The bell joins a drone motor's magnet ring to its shaft and carries up to 4.8 N m at 4,450 rpm. Taking the top of the shaft's 29 mm flange as zero, a 12.03 mm pilot rises 10 mm from it, four M3 screws at ±7.5 mm clamp the propeller hub down through the bell into the flange, the ring's top edge lies at −2.3 mm with an 86 mm bore and 89 mm outside, its magnets reach up to −4.8 mm, and the still windings reach up to −1.8 mm out to a radius of 38 mm. The hub needs at least 5 mm of the pilot, the windings need cooling air, water must run out, and the yearly number is 1,800.

At 4,450 rpm the ring has to run true to the shaft, so the bell is turned from 6061-T6 on both sides, and only its windows and screw holes are milled. Its 12 mm bore presses onto the pilot, and an 85.94 mm spigot centres the ring, which is bonded on.

The boss is 4.7 mm thick over the flange and leaves 5.3 mm of pilot for the hub. It is 34 mm across and stands 1 mm proud, so the hub bears there and not on the spokes. The underside is recessed to the flange's level out to 82 mm, which clears the windings by 1.8 mm.

Six windows let hot air out and water drain through. The spokes between them are 8 mm wide and 3.7 mm thick. Each takes 4.8 / 6 / 0.0405 = 20 N at the rim, which bends its root with about 10 MPa. The window corners are rounded to 4.5 mm.

The part in CadQuery (millimetres):

```python
"""Motor bell. z = 0 is the spigot's lower end; the top of the shaft's flange lies at z = 4.3."""

import math
import cadquery as cq

LEAD = 0.5  # lead-in chamfers
CLEAR = {2.5: 2.9, 3: 3.4, 4: 4.5, 5: 5.5, 6: 6.6}
BEARING_ID = 12
RING_D = 89
RING_BORE = 86
BELL_SPIGOT = 2
BELL_H = 8
BELL_RECESS = 4.3
BELL_RECESS_D = 82
BELL_BOSS_D = 34
BELL_BOSS_H = 9
WINDOWS, WINDOW_R, SPOKE_W, WINDOW_CORNER = 6, (21, 40.5), 8, 4.5
HUB_SCREWS = [(x, y) for x in (-7.5, 7.5) for y in (-7.5, 7.5)]

BELL_OUTSIDE = [(RING_BORE / 2 - 0.33, 0), (RING_BORE / 2 - 0.03, 0.3), (RING_BORE / 2 - 0.03, BELL_SPIGOT), (RING_D / 2, BELL_SPIGOT), (RING_D / 2, 5)]
BELL_TOP = [(BELL_BOSS_D / 2 - LEAD, BELL_BOSS_H), (BELL_BOSS_D / 2, BELL_BOSS_H - LEAD), (BELL_BOSS_D / 2, BELL_H), (37, BELL_H)]
BELL_INSIDE = [(BELL_RECESS_D / 2, 0), (BELL_RECESS_D / 2, BELL_RECESS), (BEARING_ID / 2 + LEAD, BELL_RECESS), (BEARING_ID / 2, BELL_RECESS + LEAD), (BEARING_ID / 2, BELL_BOSS_H)]


def bell_window():
    """One cooling window, centred on +x."""
    inner, outer = WINDOW_R
    # the spokes have parallel sides, so the window's half angle grows with the radius
    a, b = (math.pi / WINDOWS - math.asin(SPOKE_W / 2 / r) for r in WINDOW_R)
    return (
        cq.Workplane("XY")
        .moveTo(inner * math.cos(a), -inner * math.sin(a))
        .lineTo(outer * math.cos(b), -outer * math.sin(b))
        .threePointArc((outer, 0), (outer * math.cos(b), outer * math.sin(b)))
        .lineTo(inner * math.cos(a), inner * math.sin(a))
        .threePointArc((inner, 0), (inner * math.cos(a), -inner * math.sin(a)))
        .close()
        .extrude(BELL_BOSS_H)
        .edges("|Z")
        .fillet(WINDOW_CORNER)
    )


window = bell_window()
bell = (
    cq.Workplane("XZ")
    .polyline([*BELL_OUTSIDE, *BELL_TOP[::-1], *BELL_INSIDE[::-1]])
    .close()
    .revolve(360, (0, 0, 0), (0, 1, 0))
)
for i in range(WINDOWS):
    bell = bell.cut(window.rotate((0, 0, 0), (0, 0, 1), i * 360 / WINDOWS))

screw_holes = cq.Workplane("XY").pushPoints(HUB_SCREWS).circle(CLEAR[3] / 2).extrude(BELL_BOSS_H + 1)
bell = bell.cut(screw_holes)

result = bell
```
